Two of these arms lift a robot's parcel tray about a hinge inside the body. Measure from the hinge axis: x toward the tray's middle, y up, tray level.

- Shaft: 14 mm square, flats level. There is 8.2 mm of room along it, and the arm must not rock.
- Tray: rests at y 64; M4 screws come down at x 101 and 185.
- Cover: top skin from y 57 to 62, with a slot 11.5 wide from x 20 to 203.
- Chassis plate: at y -48, where the arm must come to rest.
- Position sensor: x 47 to 75, top at y -10.5, needing steel 1.5 mm above it.
- Stop pin: 6 mm across at x 0, y 38.6, to be met at 57 degrees of tilt.

The worst moment about the hinge is 41 N m. We build 4,000 a year.

The arm must start under the cover and end above it, so it is a gooseneck. All of it lies in one plane, so it is laser cut from 8 mm S355 without a bend.

A beam runs inward with its underside at y -9, over the sensor, and tapers from 27 deep at the hub to 18 at the neck. A neck 16 wide then rises through the slot. A 9 mm leg, just past the sensor, drops to the chassis plate and takes the level tray's load. The hub's top is flat at y 18 and meets the stop pin squarely at 57 degrees.

The top deepens from 12 at the tip to 18 at the elbow, because the inner M4 hole takes half of the width there. Even the full 41 N m would give 41,000 / (4 x 17.5² / 6) = 200 MPa, against a yield of 355.

A slit of 1.5 mm and an M4 screw across the tail close the broached square on the shaft, which removes the rocking.

CAD program (build123d, mm):

```python
"""Tray arm. A screw across the slit clamps the hub on its square."""

from build123d import *

SHELL_Z = 10
WALL = 3
TRAY_Z = 151
TRAY_RIB_H = 17
TRAY_SCREW_Y = 42
TILT_Y = 143
TILT_Z = 70
ARM_T = 8
BASE_Z = SHELL_Z + WALL
BASE_T = 3
DECK_Z = BASE_Z + BASE_T
TILT_PLATE_T = 6
TILT_FOOT_Z = DECK_Z + TILT_PLATE_T
SQUARE, SQUARE_R = 14, 1  # a parcel at the tray's front puts 41 N m on the front arm: 120 MPa on the flats
ARM_HUB_H, ARM_TOP_H, ARM_ROOT_H, ARM_NECK, ARM_KNEE_Y, ARM_ELBOW_Y, ARM_TIP_Y = 36, 12, 18, 16, 56, 50, -52
ARM_ELBOW_H, ARM_THREAD = 18, 14.5  # the top deepens toward the elbow, where a tray screw's hole takes half its width
ARM_TAIL, ARM_SHOULDER, ARM_LEG, CLAMP_X, CLAMP_SLIT = 20, 36, 9, -13, 1.5
CLEAR = {3: 3.4, 4: 4.5, 5: 5.5}  # ISO 273 medium
PITCH = {3: 0.5, 4: 0.7, 5: 0.8}
SIDES = (1, -1)
ON_BASE = (Align.CENTER, Align.CENTER, Align.MIN)
HANGING = (Align.CENTER, Align.CENTER, Align.MAX)
ARM_TOP = TRAY_Z - TRAY_RIB_H


def arm_outline():
    """A gooseneck about the hinge: +X points to the tray's middle and +Y up. With the tray level its leg stands on the chassis plate,
    so that a dropped parcel does not strike the worm gear that turns the hinge."""
    top, root, hub, floor = ARM_TOP - TILT_Z, ARM_ROOT_H / 2, ARM_HUB_H / 2, TILT_FOOT_Z - TILT_Z
    knee, elbow, tip = (TILT_Y - y for y in (ARM_KNEE_Y, ARM_ELBOW_Y, ARM_TIP_Y))
    bends = [((-ARM_TAIL, -hub), 3), ((SQUARE, -hub), 10), ((ARM_SHOULDER, -root), 10), ((knee - ARM_LEG, -root), 3), ((knee - ARM_LEG, floor), 1),
             ((knee, floor), 1), ((knee, root), 20), ((elbow, top - ARM_ELBOW_H), 4), ((tip, top - ARM_TOP_H), 4), ((tip, top), 2),
             ((elbow - ARM_NECK, top), 10), ((knee - ARM_NECK, root), 6), ((ARM_SHOULDER, hub), 10), ((-ARM_TAIL, hub), 3)]
    with BuildSketch(mode=Mode.PRIVATE) as outline:
        Polygon(*(at for at, _ in bends), align=None)
        for at, radius in bends:
            fillet(outline.vertices().sort_by_distance((*at, 0))[0], radius)
    return outline.face()


top, hub = ARM_TOP - TILT_Z, ARM_HUB_H / 2
with BuildPart() as arm:
    extrude(arm_outline(), ARM_T, dir=(0, 0, 1))
    with BuildSketch():
        RectangleRounded(SQUARE, SQUARE, SQUARE_R)
        Rectangle(ARM_TAIL, CLAMP_SLIT, align=(Align.MAX, Align.CENTER))
    extrude(amount=ARM_T, mode=Mode.SUBTRACT)
    with Locations(Location((CLAMP_X, 0, ARM_T / 2), (90, 0, 0))):
        Cylinder(2, hub, align=ON_BASE, mode=Mode.SUBTRACT)
        Cylinder(CLEAR[4] / 2, hub, align=HANGING, mode=Mode.SUBTRACT)
    with Locations([Location((TILT_Y + s * TRAY_SCREW_Y, top, ARM_T / 2), (90, 0, 0)) for s in SIDES]):
        Cylinder((4 - PITCH[4]) / 2, ARM_ELBOW_H, align=ON_BASE, mode=Mode.SUBTRACT)
        Cylinder(2, ARM_THREAD, align=ON_BASE, mode=Mode.SUBTRACT)

result = arm.part
```
